Two covers close each forearm of a humanoid, one from either side; this is the +y one. x runs from the elbow axis toward the wrist axis at 320, and z is up.

- Forearm plate: outer face at y 31, M3 threads at x 88 and 215, z 0.
- Upper arm's plates: outer faces at y ±39, rounded to 22 mm about the elbow axis. They swing 100° relative to this cover.
- A trim panel is bonded to the outer side and carries the heads of the M3 screws.
- Strips cover the joint at y 0, above and below. Their 2.9 mm tapping screws enter this cover at y 8: at x 104 on top and x 288 underneath.
- A cable plug 26 mm across stands at x 54, y 0 and leaves downward.
- The arm holds it level at full stretch, so keep it light.
- Painted, indoors.
- Needed: 80 a year, four per robot, on left and right arms.

Eighty a year is enough to reward one shape for all four places. If everything in this half repeats when it is turned over about the forearm's axis, the same print closes the other side. The tapping screws already follow that rule, top at x 104 and bottom at x 288. I make the plug's notch, 30 mm across, both above and below.

It is sintered PA12, 2.5 mm thick, with flat facets and bevelled corners, tapering from 53 mm half height near the elbow to 41 mm at the wrist. Two 12 mm bosses stand on the forearm plate at y 31 and take the M3 screws straight through. The 8 mm posts for the strips have 2.3 mm pilot holes.

The mouth starts at x 27, 5 mm outside the rounded plates, and slopes back to x 52 above and below to leave room for the bent upper arm.

The part in CadQuery (millimetres):

```python
"""Forearm shell."""

import math
import cadquery as cq

FOREARM = 320
THIN_WALL = 2.5
SEAM = 1
CLEAR = {3: 3.4}
BOSS = {3: 10}
FRAME_WAIST = 54
ROOT_INNER = FRAME_WAIST / 2
ROOT_T = 4
FORE_GLAND_X = 54
FORE_PLUG_HOLE = 30
FORE_SHELL_SCREW_X = (88, 215)
FORE_ROWS = [(24, 44, 48, 22), (86, 47, 53, 25), (150, 45, 49, 24), (FOREARM, 39, 41, 21)]
FORE_MOUTH = [(27, 14), (52, 44), (52, 70)]
FORE_COVER_SCREWS = [(104, 8), (288, -8)]


def both_sides(half):
    return [*half, *((-u, v) for u, v in reversed(half) if u)]


def both_edges(half):
    return [*half, *((u, -v) for u, v in reversed(half) if v)]


def fore_solid(inset=0):
    outlines = []
    for k, (x, half, high, bevel) in enumerate(FORE_ROWS):
        x += 0.1 * inset * ((k == len(FORE_ROWS) - 1) - (k == 0))
        half, high, bevel = half - inset, high - inset, bevel - 0.586 * inset
        outline = both_sides(both_edges([(half - bevel, high), (half, high - bevel)]))
        outlines.append(cq.Wire.makePolygon([cq.Vector(x, y, z) for y, z in outline], close=True))
    return cq.Workplane(obj=cq.Solid.makeLoft(outlines, True))


def fore_size(x, column):
    """The forearm's half width (column 1) or half height (column 2) at x."""
    a, b = next((a, b) for a, b in zip(FORE_ROWS, FORE_ROWS[1:]) if x <= b[0])
    return a[column] + (b[column] - a[column]) * (x - a[0]) / (b[0] - a[0])


def gland_notch():
    return cq.Workplane("XY").center(FORE_GLAND_X, 0).circle(FORE_PLUG_HOLE / 2).extrude(70, both=True)


def make_forearm_shell():
    """One half; the other is the same piece turned over."""
    outer = ROOT_INNER + ROOT_T
    pilots = [(x, abs(y), math.copysign(fore_size(x, 2) + 1.5, y)) for x, y in FORE_COVER_SCREWS]
    screws = cq.Workplane("XZ", origin=(0, outer, 0)).pushPoints([(x, 0) for x in FORE_SHELL_SCREW_X])
    core = fore_solid(THIN_WALL / 2)

    part = fore_solid().cut(fore_solid(THIN_WALL))
    part = part.union(screws.circle(BOSS[3] / 2 + 1).extrude(outer - 60).intersect(core))
    for p in pilots:
        post = cq.Workplane("XY", origin=p).circle(4).extrude(-math.copysign(11, p[2]))
        part = part.union(post.intersect(core))

    half_space = (
        cq.Workplane("XZ", origin=(0, SEAM / 2, 0))
        .polyline(both_edges([*FORE_MOUTH, (FOREARM + 1, 70)]))
        .close()
        .extrude(SEAM / 2 - 60)
    )
    part = part.intersect(half_space)

    part = part.cut(screws.circle(CLEAR[3] / 2).extrude(-30))
    part = part.cut(gland_notch())
    for p in pilots:
        part = part.cut(cq.Workplane("XY", origin=p).circle(2.3 / 2).extrude(-math.copysign(12, p[2])))
    return part


result = make_forearm_shell()
```
